In a hydraulic pump running at 1,000 to 1,500 rpm, a vane slides in a 2 mm wide slot of a rotor 57 mm across and 26.97 mm wide, and seals against a ring whose track swings between radii of 29 and 32 mm twice a turn. The slot's 3 mm round root is centred at 18 mm radius, and on it stands a piston 6.975 mm wide, 1.975 mm thick and 6.2 mm high, its foot at 16.9 mm radius; the vane must fit over this piston so that oil at outlet pressure, up to 172 bar, acts between the two, while the rest of the vane's foot sees the pressure of the pocket behind it. Neighbouring pockets can differ by the full 172 bar, there are no springs, and with twelve of these vanes in each pump 24,000 are needed a year.

The tip rubs on the ring all its life, so I use high-speed steel M2: blanked from strip, hardened and ground to one thickness, 1.975 mm, for 0.025 mm of play in the slot.

A notch 7 mm wide and 5 mm high takes the piston. It clears the piston's top by 0.4 mm with the vane fully in, and still overlaps it by about 1.6 mm with the vane out. Oil there pushes the vane outward with 7 x 1.975 x 17.2 = 238 N. Drilled corners let the notch's sides be ground to full height.

The tip has a 1 mm radius with a 30 degree bevel behind it, its crest 0.3 mm behind the leading face. High pressure ahead then pushes inward with only 0.3 x 27 x 17.2 = 139 N. A crest in the middle would give about 460 N and lift the vane off the track.

At 10.5 mm high, the vane stands out at most 3.5 mm and keeps 7 mm in the slot. Bending stress at the slot's mouth is 3 x 17.2 x 3.5² / 1.975² = 162 MPa.

The part in build123d (millimetres):

```python
"""Rear vane."""

from math import acos, cos, radians, tan
from types import SimpleNamespace
from build123d import *

REAR = SimpleNamespace(
    face=249, hand=-1, d=82.6, width=27, minor=29, major=32, window=[(7, 0, 1.6), (0, 3.2, 9)],
    inlet_t=18, outlet_l=36.8, rim=14, gallery_r=36, hub_d=47.15, gallery=7, bore=24, port_r=27.5, feed_w=2,
    teeth=20, slot=2, root_r=18, feed_r=24, hole=3, balance=2, side_play=0.03,
    vane_h=10.5, notch_w=7, notch_h=5, insert_h=6.2, slot_play=0.025,
    bolt_r=36.5, screw=4, screw_l=45, tap_drill=3.3, sink_d=7.5, sink=6, pin=4, pin_l=55, hub_ring=42, joint_ring=102)
TIP_R, TIP_CREST, TIP_BEVEL = 1, 0.3, 30  # the crest lies close behind the vane's leading face
RELIEF_D, RELIEF_IN = 1.5, 0.2  # drilled corners of the vane's notch


def outline(corners, plane=Plane.XY):
    """A sketch through corners (u, v), each rounded if it has a radius as well."""
    points, ends = [Vector(c[:2]) for c in corners], []
    with BuildSketch(plane) as sketch:
        with BuildLine():
            for i, (corner, at) in enumerate(zip(corners, points)):
                back, on = (points[i - 1] - at).normalized(), (points[(i + 1) % len(points)] - at).normalized()
                cut = corner[2] / tan(acos(back.dot(on)) / 2) if len(corner) > 2 else 0
                ends.append((at + back * cut, at + on * cut))
                if cut:
                    TangentArc(*ends[-1], tangent=-back)
            for a, b in zip(ends, ends[1:] + ends[:1]):
                Line(a[1], b[0])
        make_face()
    return sketch.sketch


def vane_outline(c, stock=0.0):
    """Foot on y = 0, tip upward."""
    side, notch, roof, top = (c.width - c.side_play) / 2 + stock, c.notch_w / 2 - stock, c.notch_h - stock, c.vane_h + stock
    return [(-side, -stock), (-notch, -stock), (-notch, roof), (notch, roof), (notch, -stock), (side, -stock), (side, top), (-side, top)]


def relief_places(c):
    return Locations([(side * (c.notch_w / 2 - RELIEF_IN), c.notch_h - RELIEF_IN) for side in (1, -1)])


c = REAR

t = c.slot - c.slot_play
crest, apex, drop = t - TIP_CREST, c.vane_h - TIP_R + TIP_R / cos(radians(TIP_BEVEL)), t * tan(radians(TIP_BEVEL))
with BuildPart() as blade:
    extrude(outline(vane_outline(c)), t)
    extrude(outline([(-1, crest - t), (apex - drop, crest - t), (apex, crest, TIP_R), (apex - drop, crest + t), (-1, crest + t)], Plane.YZ),
            c.width, both=True, mode=Mode.INTERSECT)
    with relief_places(c):
        Hole(RELIEF_D / 2)

result = blade.part
```
